This is the long middle piece of a robot's forearm, which enters machine openings 250 mm square. Its two joint faces are 606 mm apart; the rear one is the datum. There it meets a 140 mm flange with a 100 mm bore and twelve M8 screws on 120 mm, which enter 20 mm. At the front it meets a 110 mm flange with a 64 mm bore and ten M8 on 81 mm, which enter 17 mm. Each joint has a 6 mm dowel on its screw circle, at the left as seen from behind. At the bottom of the rear joint face a notch, which runs out to 84 mm from the axis, meets one in the gear housing's nose when the forearm stands at zero. That nose is 174 mm across and ends 4 mm behind the face.

Two concentric drive tubes, up to 39 mm across, spin inside, and a bearing 35 × 55 × 10 supports them from 601 to 611 mm. The inside must stay dry in coolant spray. The rear screws' heads lie in gear oil, which an O-ring at the mouth of the 100 mm bore keeps out of the tube. In a hard stop the rear joint takes 2.7 kN m of bending and the front one 1.3 kN m. Every kilogram here loads the shoulder drive, which has little in hand. Plan for 1,500 a year.

Weight far out on the arm decides for aluminium. A356 is sand-cast on one core and milled only at its two ends.

The body is 106 mm across with a 10 mm wall, a modulus of 66,000 mm³. Where it begins, ahead of the rear flare, about 2.4 kN m gives 36 N/mm² in a hard stop. Towards the rear it flares to 142 mm, to reach the screw circle.

The worst rear screw is pulled with 4 × 2,700 / (12 × 0.12) = 7.5 kN, the worst front one with 6.4 kN. Both are well below the 17 kN that an M8 is tightened to here. Threads 22.5 mm deep suit the soft metal.

A short spigot at each end centres the joint, and an O-ring groove outside each bolt circle keeps coolant away from the screw holes too. The rear one also keeps the gear oil from leaking out. The bearing slides into the front spigot, where a rubber ring in a groove stops it from creeping.

CAD program (CadQuery, mm):

```python
"""Forearm tube. z runs forward along its axis; the rear joint face, the datum, lies at z = 274."""

from math import cos, radians, sin, tan
import cadquery as cq

STOCK = 3  # on cast faces that are machined
DRAFT = 1.5
LEAD_IN = 0.5
SLIDING = 0.02  # play of a ring that slides into its seat
MARK_DEPTH = 1.5
SPIGOT_PLAY = 0.12
DOWEL_D = 6
CORD, GROOVE_DEPTH, GROOVE_W = 2, 1.6, 2.5  # O-rings
TAP_DRILL = {8: 6.8}
CENTRE = [(0, 0)]
UP = (0, 0, 1)
DOWN = (0, 0, -1)
FRONT = (1, 0, 0)
NOSE_R = 87
TUBE_X = 274
CONE_X = 880
TUBE_R = 53
TUBE_PCD = 120
CONE_PCD = 81
TUBE_RING, CONE_RING = 132, 95  # O-rings outside the bolt circles
TUBE_PILOT = 100
CONE_PILOT = 64
BEARINGS = {"61907": (35, 55, 10)}


def seat(way, z):
    """A work plane on the axis, facing up or down."""
    return cq.Plane(origin=(0, 0, z), xDir=FRONT, normal=way)


def polar(r, angle):
    return r * cos(radians(angle)), r * sin(radians(angle))


def ring(pcd, count, first=0):
    return [polar(pcd / 2, first + 360 * k / count) for k in range(count)]


def turned(corners):
    """Corners (radius, height, corner radius) turned about the z axis; the first one is sharp."""
    profile = cq.Workplane("XZ").moveTo(*corners[0])
    for before, corner, after in zip(corners, corners[1:], corners[2:] + corners[:1]):
        p = cq.Vector(*corner[:2])
        if len(corner) > 2:
            r = corner[2]
            a = (cq.Vector(*before[:2]) - p).normalized()
            b = (cq.Vector(*after[:2]) - p).normalized()
            half = a.getAngle(b) / 2
            start, end = p + a * (r / tan(half)), p + b * (r / tan(half))
            middle = p + (a + b).normalized() * (r / sin(half) - r)
            profile = profile.lineTo(start.x, start.y).threePointArc(middle, end)
        else:
            profile = profile.lineTo(p.x, p.y)
    return profile.close().revolve(360, (0, 0, 0), (0, 1, 0))


def forms(plane, points, corners):
    """A turned form at each point of a plane."""
    form = turned(corners).val()
    return cq.Workplane(plane).pushPoints(points).eachpoint(lambda loc: form.moved(loc), True)


def drill_point(d):
    return d / 2 * tan(radians(20))


def joint_face(plane, rim, island):
    """All stock around and above a spigot 5 high."""
    r = island / 2
    return forms(plane, CENTRE, [(0, 5), (r - LEAD_IN, 5), (r, 5 - LEAD_IN), (r, 0), (rim / 2, 0), (rim / 2, 20), (0, 20)])


def ring_groove(plane, bore):
    """For an O-ring, in a milled face."""
    r = (bore + CORD) / 2
    r0, r1 = r - GROOVE_W / 2, r + GROOVE_W / 2
    return forms(plane, CENTRE, [(r0, -GROOVE_DEPTH), (r1, -GROOVE_DEPTH), (r1, 1), (r0, 1)])


def tapped(plane, points, m, depth, drill_to):
    pilot = TAP_DRILL[m]
    return forms(plane, points, [(0, -drill_to - drill_point(pilot)), (pilot / 2, -drill_to), (pilot / 2, -depth), (m / 2, -depth), (m / 2, 0), (0, 0)])


def reamed(plane, points, d, depth):
    pilot = d - 0.2
    return forms(plane, points, [(0, -depth - 1 - drill_point(pilot)), (pilot / 2, -depth - 1), (pilot / 2, -depth), (d / 2, -depth), (d / 2, 0), (0, 0)])


TUBE_SCREWS = ring(TUBE_PCD, 12, 15)
CONE_SCREWS = ring(CONE_PCD, 10, 18)
STEADY_X = CONE_X + 5 - BEARINGS["61907"][2]

outside = turned([
    (0, TUBE_X - 7),
    (71, TUBE_X - 7),
    (71, TUBE_X + 20, 40),
    (TUBE_R, 390, 600),
    (TUBE_R, CONE_X - 60, 600),
    (TUBE_R + 2, CONE_X + 13),
    (0, CONE_X + 13),
])

# lug of the zero mark
lug = (
    cq.Workplane("YZ", origin=(0, (3 - NOSE_R - 62) / 2, TUBE_X + (10 - STOCK) / 2))
    .sketch()
    .rect(NOSE_R - 3 - 62, 10 + STOCK)
    .vertices()
    .fillet(2)
    .finalize()
    .extrude(7, both=True, taper=DRAFT)
)

room = turned([
    (0, TUBE_X - 50),
    (42, TUBE_X - 50),
    (42, TUBE_X + 4),
    (52, TUBE_X + 30, 15),
    (TUBE_R - 10, 392, 300),
    (TUBE_R - 10, CONE_X - 55, 20),
    (25, CONE_X - 22, 10),
    (25, CONE_X + 50),
    (0, CONE_X + 50),
])

tube = outside.union(lug).cut(room)

rear, front = seat(DOWN, TUBE_X), seat(UP, CONE_X)
for end, pilot, rim, screws, pcd, seal in (
    (rear, TUBE_PILOT, 176, TUBE_SCREWS, TUBE_PCD, TUBE_RING),
    (front, CONE_PILOT, 120, CONE_SCREWS, CONE_PCD, CONE_RING),
):
    tube = (
        tube.cut(joint_face(end, rim, pilot - SPIGOT_PLAY))
        .cut(ring_groove(end, seal))
        .cut(tapped(end, screws, 8, 22.5, drill_to=25))
        .cut(reamed(end, [(pcd / 2, 0)], DOWEL_D, 8))
    )

# seat of the drive tubes' bearing
bearing_r = (BEARINGS["61907"][1] + SLIDING) / 2
bearing_depth = BEARINGS["61907"][2] + 2
tube = tube.cut(
    forms(
        seat(UP, CONE_X + 5),
        CENTRE,
        [(0, -bearing_depth), (bearing_r, -bearing_depth), (bearing_r, -LEAD_IN), (bearing_r + LEAD_IN, 0), (0, 0)],
    )
)

# groove of the O-ring that keeps it from creeping
tube = tube.cut(cq.Workplane("XY", origin=(0, 0, STEADY_X + 3)).circle(58 / 2).extrude(GROOVE_W))

# zero mark of axis 4
r0, r1 = MARK_DEPTH + 2, 0.1
zero_mark = (
    cq.Workplane("XY", origin=(0, 5 - NOSE_R, TUBE_X - 2))
    .slot2D(10 + 2 * r0, 2 * r0, 90)
    .workplane(offset=r0 - r1)
    .slot2D(10 + 2 * r1, 2 * r1, 90)
    .loft(ruled=True)
)
tube = tube.cut(zero_mark)

result = tube
```
